Where a wafer pod's outlet port comes down on a sprung, hollow nozzle, a soft pad must close the joint. This task is the pad alone.

- The nozzle's end is a head 10.8 across and 1.5 high, chamfered to 9.2 at the top. Below the head is a groove 9 across and 2.5 high, which holds the pad.
- The port's face is flat. The pad seals on it along a ring 20 across.
- The pad touches first, 1 mm above the nozzle's end, and must bend level with that end before the nozzle's spring yields at 1.9 N.
- At full travel a fixed flange lies 3.5 below the groove's upper edge; the pad must not touch it.
- It carries nitrogen and pod air below 10 mbar in normal purging, at 15 to 35 °C, and is wiped with alcohol.
- It is changed yearly by hand, without glue or tools.
- 600 a year, plus replacements.

A light touch decides the shape: the lip must lie down 1 mm under less than 1.9 N. A solid ring would have to be squeezed; a thin cone only bends. The lip therefore flares from the hub to 20 across, about 0.9 thick, and its tip stands 5 above the underside, 1 above the nozzle's end. In FKM of 60 Shore A I estimate 1.4 N to bend it level, still to be tested.

The hub, 9 in bore and 2.5 thick, fills the groove. To go on, it stretches over the 10.8 head by 20%, which this rubber takes by hand. The lip starts at 12 across, 0.6 clear of the head all round, so the head doesn't prop it up.

Below the lip a disc runs out to 26, 1.5 thick at its rim. Its flat underside stays 1 mm above the flange at full travel.

The pad is moulded. The space under the lip is an undercut, which a split ring in the mould can form. Resistance to alcohol is to be tested.

The part in FreeCAD (millimetres):

```python
"""Float pad. Of 60 Shore A, buttoned into the nozzle's groove: an estimated 1.4 N bend its lip level with the nozzle.

z = 0 is the pad's underside, at the groove's lower edge. DATUM and PAD_Z are heights over a plane 3 below the fixed flange's top.
"""

import FreeCAD as App
import Part
from FreeCAD import Vector

DATUM = 9
PAD_D = 26
PAD_LIP_D = 20
PROUD = 3  # the free nozzle's end, over DATUM, where the port's face lies once the pod is seated
PAD_Z, PAD_T, PAD_RIM, PAD_BORE, PAD_SQUEEZE = 8, 2.5, 1.5, 9, 1
PAD_LIP_ROOT, PAD_LIP_TIP = (6, 7.5), (0.5, 0.7)  # radii; width and height
PAD_H = DATUM + PROUD + PAD_SQUEEZE - PAD_Z


def half_section(*points):
    """Radius and height of a turned piece."""
    corners = [Vector(x, 0, z) for x, z in points]
    return Part.Face(Part.makePolygon(corners + corners[:1]))


r, lip = PAD_D / 2, PAD_LIP_D / 2
pad = half_section(
    (PAD_BORE / 2, 0),
    (r, 0),
    (r, PAD_RIM),
    (PAD_LIP_ROOT[1], PAD_T - 0.6),
    (PAD_LIP_ROOT[1], PAD_T),
    (lip, PAD_H - PAD_LIP_TIP[1]),
    (lip, PAD_H),
    (lip - PAD_LIP_TIP[0], PAD_H),
    (PAD_LIP_ROOT[0], PAD_T),
    (PAD_BORE / 2, PAD_T),
).revolve(Vector(0, 0, 0), Vector(0, 0, 1), 360)

result = pad
Part.show(result)
```
